- Holds an encoder's circuit board square and central over the code disc on a motor's shaft.
- Datum: the housing floor, z = 0, and the shaft's axis.
- Floor: hole 18 H8, 1.9 deep; three M2.5 threads at radius 18.7 (60, 180, 300°); a 2.1 hole, 1.5 deep, at radius 19.5 (240°).
- Shaft side: hub 12 in diameter through the floor, 17 from z = 2.1 to 6.3; disc 28, its read face at z = 7.3. A key must reach the hub's set screw from +x at z = 4.2.
- Board: 44 across, 2.05 holes at radius 19.5 (120, 240°). Its chip hangs 0.9 below it and reads at 1.5 from the disc, within 1.1 to 1.9.
- Room: 47 across; beyond x = 16.7 a cable plug passes.
- Perhaps 100 °C. 100,000 a year.

The board's height follows from the reading gap: 7.3 + 1.5 + 0.9 puts the rim at z = 9.7. It must stay there hot, under screw load. PPS with 40% glass creeps and shrinks little, and moulding gives pins, collar and rim in one piece.

It is a cup, 44 across, with a floor of 1.5 and 1° of draft, which thins the walls from 1.5 at the floor to 1.2 at the rim. A flat at x = 16.5 leaves the plug its way. A collar of 17.9 centres the cup in the floor's hole. It is 1.5 long and stays within the hole's 1.9. Its 14.9 opening clears the hub by 1.4 all round.

One 2 mm pin below clocks the cup, and two on the rim place the board. The three screws pass through bosses 5.5 wide, so they clamp board and body together without bending the rim. A notch 3.4 wide, open at the top, admits the key.

CAD program (build123d, mm):

```python
"""Encoder body. A cup round the disc. Its collar centres it in the housing floor's hole and a pin clocks it; two pins on its rim place the board."""

import math
from build123d import *

PLASTIC_DRAFT = 1
MOULD_R = 0.4
FLOOR_Z = 89
FLOOR_HOLE_D = 18
ENCODER_D, ENCODER_FLAT, ENCODER_WALL, ENCODER_H, ENCODER_COLLAR = 44, 16.5, 1.5, 9.7, 1.5
ENCODER_SCREW_R, ENCODER_ANGLES, ENCODER_BOSS_D, KEY_NOTCH_W = 18.7, (60, 180, 300), 5.5, 3.4
PIN_R = 19.5
PIN_ANGLES = (120, 240)
PIN_D = 2
PIN_H = 1.3
PIN_BOSS_D = 3.2
BOARD_Z = FLOOR_Z + ENCODER_H
RECEIVER_T = 0.9
READ_GAP = 1.5
DISC_T = 1
DISC_Z = BOARD_Z - RECEIVER_T - READ_GAP - DISC_T
HUB_FLANGE_T = 4.2
HUB_SCREW_Z = DISC_Z - HUB_FLANGE_T / 2
SCREWS = {2: (0.4, 4, 1.6, 2.4), 2.5: (0.45, 5, 2.1, 2.9), 3: (0.5, 5.6, 2.4, 3.4)}


def polar(r, angle):
    return r * math.cos(math.radians(angle)), r * math.sin(math.radians(angle))


ENCODER_SCREWS = [polar(ENCODER_SCREW_R, a) for a in ENCODER_ANGLES]
ENCODER_PINS = [polar(PIN_R, a) for a in PIN_ANGLES]


def section(*points):
    """Half section through (radius, z) points, to be revolved about Z."""
    with BuildSketch(Plane.XZ) as half:
        Polygon(*points, align=None)
    return half.sketch


def locating_pin(d, length):
    """A moulded pin that stands on z = 0, with its lead-in."""
    profile = section((0, 0), (d / 2, 0), (d / 2, length - 0.3), (d / 2 - 0.3, length), (0, length))
    return Solid.revolve(profile.face(), 360, Axis.Z)


def d_outline(flat, inset=0.0):
    """Round, with a flat that leaves the signal cores their way."""
    with BuildSketch() as outline:
        Circle(ENCODER_D / 2 - inset)
        with Locations((flat - inset, 0)):
            Rectangle(ENCODER_D, ENCODER_D, align=(Align.MIN, Align.CENTER), mode=Mode.SUBTRACT)
        fillet(outline.vertices().group_by(Axis.X)[-1], 3 - inset)
    return outline.sketch


collar_r = FLOOR_HOLE_D / 2 - 0.05
with BuildPart() as body:
    extrude(d_outline(ENCODER_FLAT), amount=ENCODER_H, taper=PLASTIC_DRAFT)
    with BuildSketch(Plane.XY.offset(ENCODER_H)):
        add(d_outline(ENCODER_FLAT, ENCODER_WALL - 0.1))
        with Locations(*[Rot(0, 0, a) * Pos(ENCODER_SCREW_R + 2, 0) for a in ENCODER_ANGLES]):
            SlotCenterToCenter(4, ENCODER_BOSS_D, mode=Mode.SUBTRACT)
        with Locations(*[Rot(0, 0, a) * Pos(PIN_R + 2, 0) for a in PIN_ANGLES]):
            SlotCenterToCenter(4, PIN_BOSS_D, mode=Mode.SUBTRACT)
    extrude(amount=ENCODER_WALL - ENCODER_H, taper=PLASTIC_DRAFT, mode=Mode.SUBTRACT)
    fillet(body.edges().filter_by_position(Axis.Z, ENCODER_WALL - 0.01, ENCODER_WALL + 0.01), MOULD_R)
    revolve(section((0, 0), (collar_r, 0), (collar_r, 0.3 - ENCODER_COLLAR), (collar_r - 0.3, -ENCODER_COLLAR), (0, -ENCODER_COLLAR)))
    Hole(collar_r - ENCODER_WALL)
    # Way for the key to the hub's set screw
    with BuildSketch(Plane.XY.offset(HUB_SCREW_Z - FLOOR_Z - KEY_NOTCH_W / 2)):
        with Locations((ENCODER_FLAT, 0)):
            Rectangle(4 * ENCODER_WALL, KEY_NOTCH_W)
    extrude(amount=ENCODER_H, taper=-PLASTIC_DRAFT, mode=Mode.SUBTRACT)
    with Locations(*[(x, y, ENCODER_H) for x, y in ENCODER_PINS], Location((*ENCODER_PINS[-1], 0), (180, 0, 0))):
        add(locating_pin(PIN_D, PIN_H))
    with Locations(*[(x, y, ENCODER_H / 2) for x, y in ENCODER_SCREWS]):
        Cone(SCREWS[2.5][3] / 2 - 0.05, SCREWS[2.5][3] / 2 + 0.05, ENCODER_H, mode=Mode.SUBTRACT)

result = body.part
```
